- Guards a spinning laser scanner on the roof of a cleaning robot, and is the first thing to hit low furniture.
- Datum: the scanner's axis, and the top of the deck as height 0.
- The scanner's head is 60 mm across and 19 high. Its beams pass between heights 7.5 and 15.5, all round; at most a tenth of the circle may be hidden.
- The deck has a 66 mm opening and four 1.7 mm pilot holes at radius 42, at 45, 135, 225 and 315 degrees.
- A cover plate lies over the deck from height 3.5 to 6, with a 76 mm hole round the cap.
- Push from the side: 25 N at the top edge, as much as the tyres grip.
- Top no higher than 30. Indoors; visible.
- 60,000 a year.

The cap must be nearly all window and still take a shove. I mould it in ABS, as one cup with a slot from height 6.3 to 16.0. Three posts, 4.5 mm wide, bridge the slot; at radius 36.5 they hide 13.5 of 229 mm, or 6 %. Three posts also mean only three slides in the mould.

Ribs behind the posts do most of the work. They reach in to radius 31.1, which leaves the head 1.1 mm. If each post takes a third of 25 N over the 9.7 mm slot, it bends with 40 N mm. On 5.4 × 3.2² / 6 = 9.2 mm³ that is about 4 MPa, far below what ABS bears.

The posts flare into the slot's edges with 3 mm radii. Four ears, 1.6 mm thick, carry the screws under the cover plate, where nobody sees them. The roof is 2 mm thick and ends at height 23.5.

CAD program (build123d, mm):

```python
"""Turret cap. The scanner's axis is the z axis; z counts from the floor, so the deck's top, height 0 in the brief, is at z = 74.5."""

import math
from build123d import *

DRAFT = 0.6
SMALL_CLEAR = 2.4
DECK_Z = 74.5
PLATE_Z = 80.5
LIDAR_Y, CAP_R, CAP_Z, SLOT_Z, CAP_SCREW_R = -41, 36.5, 98, (80.8, 90.5), 42
CAP_POSTS, CAP_POST = (270, 30, 150), 4.5


def sin(angle):
    return math.sin(math.radians(angle))


def cos(angle):
    return math.cos(math.radians(angle))


def polar(r, angle):
    return r * cos(angle), r * sin(angle)


def outline(*corners):
    """A flat face through corners (x, y), or (x, y, radius) where one is rounded."""
    points = [Vector(*c[:2]) for c in corners]
    face = Face(Wire.make_polygon(points))
    if face.normal_at().Z < 0:
        face = Face(Wire.make_polygon(points[::-1]))
    for radius in {c[2] for c in corners if len(c) > 2 and c[2]}:
        spots = [p for p, c in zip(points, corners) if c[2:] == (radius,)]
        face = face.fillet_2d(radius, [v for v in face.vertices() if any((Vector(v) - p).length < 1e-5 for p in spots)])
    return face


def oblong(x0, x1, y0, y1, r=0):
    return outline((x0, y0, r), (x1, y0, r), (x1, y1, r), (x0, y1, r))


def hull(*circles):
    """The face inside a band stretched round circles (x, y, r), given anticlockwise."""
    normals = [math.degrees(math.atan2(b[1] - a[1], b[0] - a[0]) - math.acos((a[2] - b[2]) / math.dist(a[:2], b[:2])))
               for a, b in zip(circles, circles[1:] + circles[:1])]
    edges = []
    for k, (circle, after) in enumerate(zip(circles, circles[1:] + circles[:1])):
        on = lambda c, angle: Vector(c[:2]) + Vector(polar(c[2], angle))
        start, sweep = normals[k - 1], (normals[k] - normals[k - 1]) % 360
        edges.append(Edge.make_three_point_arc(*(on(circle, start + f * sweep) for f in (0, 0.5, 1))))
        edges.append(Edge.make_line(on(circle, normals[k]), on(after, normals[k])))
    return Face(Wire(edges))


def straight(face, z0, z1, on=Plane.XY):
    return on * Solid.extrude(Pos(0, 0, z0) * face, (0, 0, z1 - z0))


def drafted(face, z0, z1, angle=DRAFT, on=Plane.XY):
    """An extrusion that has the face's size at z0 and narrows toward z1."""
    solid = Solid.extrude_taper(face, (0, 0, abs(z1 - z0)), angle)
    return on * (Pos(0, 0, z0) * (solid if z1 > z0 else solid.mirror(Plane.XY)))


def rod(x, y, d, z0, z1, on=Plane.XY):
    return on * Solid.make_cylinder(d / 2, abs(z1 - z0), Plane((x, y, min(z0, z1))))


def turned(*corners, at=(0, 0), start=90, arc=360):
    """A revolve of the corners (r, z) about an upright axis."""
    return Pos(*at) * Rot(0, 0, start) * Solid.revolve(Plane.XZ * outline(*corners), arc, Axis.Z)


def put(*solids):
    add([s for shape in solids for s in shape.solids()])


def cut(*solids):
    add([s for shape in solids for s in shape.solids()], mode=Mode.SUBTRACT)


SIDE = Plane.YZ  # outlines in (y, z), extruded along x
CAP_SCREWS = [(CAP_SCREW_R * cos(a), LIDAR_Y + CAP_SCREW_R * sin(a)) for a in (45, 135, 225, 315)]


def cap_windows():
    """The slot all round, less the posts, which flare into its edges."""
    z0, z1 = SLOT_Z
    slot = turned((33, z0 + 0.2), (38, z0 - 0.1), (38, z1 + 0.1), (33, z1 - 0.2), start=270)
    post = oblong(-CAP_POST / 2 - 3, CAP_POST / 2 + 3, z0 - 1, z1 + 1) - [oblong(*sorted((s * CAP_POST / 2, s * 20)), z0 - 0.15, z1 + 0.15, 3) for s in (1, -1)]
    return Part([slot]) - [Rot(0, 0, a) * straight(post.face(), 28, 42, SIDE) for a in CAP_POSTS]


ears = [(x, y - LIDAR_Y) for x, y in CAP_SCREWS]
with BuildPart() as cap:
    put(turned((34.4, DECK_Z), (37.7, DECK_Z), (37.6, PLATE_Z), (CAP_R + 0.1, PLATE_Z), (CAP_R - 0.15, CAP_Z, 4), (0, CAP_Z), (0, CAP_Z - 2), (34.1, CAP_Z - 2, 2), start=270))
    put(*[straight(hull((0.91 * x, 0.91 * y, 3.2), (x, y, 3.2)), DECK_Z, DECK_Z + 1.6) for x, y in ears])
    cut(cap_windows(), *[rod(x, y, SMALL_CLEAR, 70, 78) for x, y in ears])
    put(*[Rot(0, 0, a) * drafted(oblong(31.1, 35.2, -1.6, 1.6), CAP_Z - 1.5, DECK_Z) for a in CAP_POSTS])  # ribs behind the posts take a knock

result = cap.part
```
